A driverless tote carrier rests on three rocking wheel carriers, each turning on a 20 mm pin whose two ends are held by a pair of these blocks. Each block stands on an 8 mm floor plate over a fixed 8 mm dowel, 8 mm proud, with a 9 mm hole for an M8 screw from below 14 mm to either side of it, across the pin; measured from the plate's top at the dowel, the pin's axis is 44 mm up, the other block's dowel is 70 mm away along the pin, and a hub 49.6 mm long must turn between the two with about 0.4 mm of end play. The pin has a groove 18 mm in diameter over each dowel by which it is to be held, the floor plate hangs from the pins, so a block is pulled upward, away from the plate, with 1.8 kN with bumps; it also takes 400 N along the pin, and 900 are needed a year.

The two blocks of a pair must hold one pin in line and leave the hub its end play, so accuracy decides more than strength. The block is milled from S235 flat bar, with foot and bore cut in one set-up so that the 44 mm height repeats.

It is 20 mm thick. Its inner side is then 10 mm from the dowel, which leaves 50 mm between the pair for the 49.6 mm hub. The thickness also leaves 6 mm of steel beside each M8 thread. A thrust of 400 N at 44 mm height gives only 17.6 N m / 2,933 mm³ = 6 MPa at the foot. The pin's lift and this thrust, which tips the block over the foot's edge 10 mm from the screws, are held by the two M8 screws: (1.8 kN + 17.6 N m / 10 mm) / 2 = 1.8 kN each, or 49 MPa on 36.6 mm², which is little for class 8.8.

The width of 44 mm and height of 66 mm leave 12 mm beside and above the 20 mm bore. The dowel hole is 8.1 mm wide and 10 mm deep, so the dowel does not bottom. The M8 threads are 14 mm deep. An M6 thread from the top, over the bore, takes a set screw that bears in the pin's groove.

The model, in FreeCAD:

```python
"""Pivot seat. Stands on a dowel, which sets the wheel's toe, and is bolted from below. Its milled foot lines up the bores, and its milled sides set the hub's end play."""

import FreeCAD as App
import Part
from FreeCAD import Vector

BOTH = (-1, 1)
BASE_Z = 18
BASE_T = 8
FLOOR = BASE_Z + BASE_T
PIVOT_Z = 70
PIVOT_D = 20
SEAT_T = 20
SEAT_W = 44
SEAT_BOLT = 14
SEAT_THREAD = 14
SEAT_DOWEL_HOLE, SEAT_DOWEL_DEPTH = 8.1, 10
SEAT_TOP = PIVOT_Z + SEAT_W / 2

part = Part.makeBox(SEAT_W, SEAT_T, SEAT_TOP - FLOOR, Vector(-SEAT_W / 2, -SEAT_T / 2, 0))
corners = [
    e for e in part.Edges
    if abs(e.CenterOfMass.z - (SEAT_TOP - FLOOR)) < 0.001
    and abs(abs(e.CenterOfMass.x) - SEAT_W / 2) < 0.001
]
part = part.makeFillet(8, corners)

holes = [Part.makeCylinder(PIVOT_D / 2, SEAT_T, Vector(0, SEAT_T / 2, PIVOT_Z - FLOOR), Vector(0, -1, 0))]
holes += [Part.makeCylinder(8 / 2, SEAT_THREAD, Vector(s * SEAT_BOLT, 0, 0)) for s in BOTH]
holes.append(Part.makeCylinder(SEAT_DOWEL_HOLE / 2, SEAT_DOWEL_DEPTH))
holes.append(Part.makeCylinder(6 / 2, SEAT_W, Vector(0, 0, PIVOT_Z - FLOOR)))
for hole in holes:
    part = part.cut(hole)

result = part.removeSplitter()
Part.show(result)
```
